The nose of a small classroom robot rolls on a 12.7 mm steel ball, held in a plastic cup. This part closes the cup from above and passes the load to the deck. Heights are from the floor, in mm.

- The cup's flange is 37 across, its top at 20.5 and its underside at 18.
- The cup's bore is 18 across at the top and narrows to 13.1 at the ball's middle.
- Three M3 screws rise through the flange on a 28.5 circle. Midway between them are three 2.2 holes.
- Spacers 6 across stand round the screws, on top of this part, at 22.5.
- Load on the ball: 11 N.
- The castor is packed closed, and pupils handle it with the screws pushed in; neither ball nor screws may drop out.
- 5,000 a year.

The ball must be captive before the screws are tightened, so the lid needs its own hold on the cup. I mould three 2 mm studs on it, which pass through the cup's spare holes. A hot tool spreads their ends into 4 mm heads. This also sets the screw holes in line. Polypropylene stakes well and slides easily on steel.

A hollow plunger reaches down to 11 mm and bears on the ball with a spherical seat, 0.1 mm larger in radius than the ball. The plunger tapers, and at its root it fits the cup's bore with 0.1 mm a side, which centres the lid. Its walls are about 1.5 mm, since a solid plug would sink and pull the seat out of shape.

The flange is 2 mm thick and fills the height between cup and spacers. Each 3.2 mm screw hole has three small ribs that leave 2.7 mm. They bite lightly on the thread and keep the screws in while the castor is turned over. An M3 thread to 6g may be only 2.87 mm across, and would slip through a gap of 2.9 mm with 0.03 mm to spare. A gap of 2.7 mm bites 0.09 to 0.14 mm a side on any such thread.

The model, in build123d:

```python
"""Castor lid. Its hollow plunger centres in the cup and bears on the ball. Its studs are moulded long, and staking spreads their ends into heads."""

from math import radians, sqrt, tan
from build123d import *

ON = (Align.CENTER, Align.CENTER, Align.MIN)
UNDER = (Align.CENTER, Align.CENTER, Align.MAX)
DRAFT = 0.6  # degrees, on moulded walls
EDGE_R = 0.5  # on moulded edges that show
M3_HOLE = 3.2
BALL_D, BALL_PLAY, CASTOR_D, CASTOR_H, CASTOR_PCD = 12.7, 0.2, 37, 22.5, 28.5
CUP_FLANGE_T = 2.5
LID_FLANGE_T = 2
CASTOR_WALL = 1.5
CUP_BORE = 18
PLUNGER_Z = 11
STAKE_D = 2
STAKE_HEAD = (4, 3.2)
STAKE_HEAD_H = 0.9
KEEPER_D, KEEPER_BORE = 0.6, 2.7  # three ribs in each of the lid's holes bite on the thread, which may be only 2.87 across, and keep the screw from dropping out


def downward(z):
    """A sketch plane at height z that extrudes toward -z."""
    return Plane((0, 0, z), x_dir=(1, 0, 0), z_dir=(0, 0, -1))


def lean(height):
    return height * tan(radians(DRAFT))


staked = True

centre, seat = BALL_D / 2, BALL_D / 2 + BALL_PLAY / 2
under, dome = CASTOR_H - LID_FLANGE_T, seat + CASTOR_WALL
seat_z = centre - BALL_PLAY / 2
mouth = sqrt(seat ** 2 - (PLUNGER_Z - seat_z) ** 2)
floor = PLUNGER_Z + CASTOR_WALL
foot = sqrt(dome ** 2 - (floor - seat_z) ** 2)
root, tip = CUP_BORE / 2 - 0.1, seat + 0.5
wide, narrow = STAKE_HEAD
stud_end = STAKE_HEAD_H * (wide ** 2 + wide * narrow + narrow ** 2) / (3 * STAKE_D ** 2)
with BuildPart() as lid:
    with BuildSketch(Plane.XZ) as section:
        with BuildLine():
            RadiusArc((0, BALL_D), (mouth, PLUNGER_Z), seat)
            Polyline((mouth, PLUNGER_Z), (tip, PLUNGER_Z), (root, under), (CASTOR_D / 2, under), (CASTOR_D / 2 - 0.1, CASTOR_H), (root - CASTOR_WALL + 0.2, CASTOR_H), (tip - CASTOR_WALL + 0.3, floor), (foot, floor))
            RadiusArc((foot, floor), (0, BALL_D + CASTOR_WALL), -dome)
            Line((0, BALL_D + CASTOR_WALL), (0, BALL_D))
        make_face()
        fillet(section.vertices().group_by(Axis.Y)[-1], EDGE_R)
    revolve(axis=Axis.Z)
    with BuildSketch(Plane.XY.offset(under)):
        with PolarLocations(CASTOR_PCD / 2, 3):
            Circle(M3_HOLE / 2)
            with PolarLocations((KEEPER_BORE + KEEPER_D) / 2, 3):
                Circle(KEEPER_D / 2, mode=Mode.SUBTRACT)
    extrude(amount=LID_FLANGE_T, mode=Mode.SUBTRACT)
    with Locations(downward(under - CUP_FLANGE_T)), PolarLocations(CASTOR_PCD / 2, 3, start_angle=60):
        Cylinder(STAKE_D / 2, CUP_FLANGE_T, align=UNDER)
        if staked:
            Cone(wide / 2, narrow / 2, STAKE_HEAD_H, align=ON)
        else:
            Cone(STAKE_D / 2, STAKE_D / 2 - lean(stud_end), stud_end, align=ON)

result = lid.part
```
